- In a small spring-applied brake, a turning friction disc is squeezed against this fixed plate.
- Datum: the tips of three spacers, each 3.2 mm across, at 9.8 mm radius and 0, 120 and 240 degrees. The plate rests on them.
- Fixing: an M2 cap screw through each spacer, with a 3.8 mm head on the plate's far side.
- Friction disc: rubs on a ring from 12.4 to 15.8 mm diameter, pressed on with 11.8 N; up to 0.029 N m of torque on this face.
- A 10 mm hub turns through the middle.
- Two 0.6 mm leads pass lengthwise at 150 degrees, 10 mm from the axis.
- All of it sits in a 24 mm bore.
- The rubbing face sets the brake's 0.1 mm air gap, so it must be flat.
- Dry air, some brake dust. Quantity: 1,500 a year.

This is a flat ring with a rubbing face, so I cut it by laser from DC01 sheet and grind both sides. Flatness matters more than strength here, since any dish would use up part of a 0.1 mm gap. It is blackened, which adds hardly any thickness. Blackening normally ends in an oil bath, though, and oil on the rubbing face would let the brake slip, so I have the plate degreased in solvent just before it is built in, and handled with clean gloves from then on. Without its oil the black layer keeps off little rust, but the air in the brake is dry.

The bore is 11.2 mm. It clears the turning hub by 0.6 mm all round, yet stays inside the 12.4 mm edge of the rubbing ring, which is fully backed. Outside, 23.2 mm drops into the housing's bore and still carries the screw heads, which overhang it by only 0.1 mm.

The load is slight. A third of 11.8 N acts about 2.75 mm inside each screw, some 11 N mm, and a 1.5 mm plate carries that easily.

The three 2.2 mm screw holes are drilled in a jig, not lasered. The leads get an open notch, 3 mm wide, so that they can be laid in from the side and need no threading.

The part in build123d (millimetres):

```python
"""Brake plate. Blackened, then degreased just before it is built in: the rubbing face must be free of oil."""

from math import cos, radians, sin
from build123d import *

CLEAR = {2: 2.2, 3: 3.3}
SIZE = 28
HALF = SIZE / 2
BRAKE_LEAD_ANGLE = 150
LEAD_SLOT_W = 3
LEAD_NOTCH_R = 9.8
BRAKE_R = 9.8
BRAKE_SCREW_ANGLES = (0, 120, 240)
BRAKE_PLATE_T = 1.5
BRAKE_PLATE_D = 23.2
BRAKE_PLATE_BORE = 11.2


def polar(radius, angle):
    return radius * cos(radians(angle)), radius * sin(radians(angle))


def notched_disc(outside, bore, notches):
    """A brake plate with open notches, each as (angle, width, radius of its round end's centre)."""
    with BuildSketch() as disc:
        Circle(outside / 2)
        Circle(bore / 2, mode=Mode.SUBTRACT)
        for angle, width, radius in notches:
            with PolarLocations(radius + HALF / 2, 1, angle):
                SlotCenterToCenter(HALF, width, mode=Mode.SUBTRACT)
    return disc.sketch


LEAD_NOTCH = (BRAKE_LEAD_ANGLE, LEAD_SLOT_W, LEAD_NOTCH_R)

outline = notched_disc(BRAKE_PLATE_D, BRAKE_PLATE_BORE, [LEAD_NOTCH])
with BuildPart() as plate:
    extrude(outline, amount=BRAKE_PLATE_T, dir=(0, 0, 1))
    with Locations(*[polar(BRAKE_R, a) for a in BRAKE_SCREW_ANGLES]):
        Hole(CLEAR[2] / 2)

result = plate.part
```
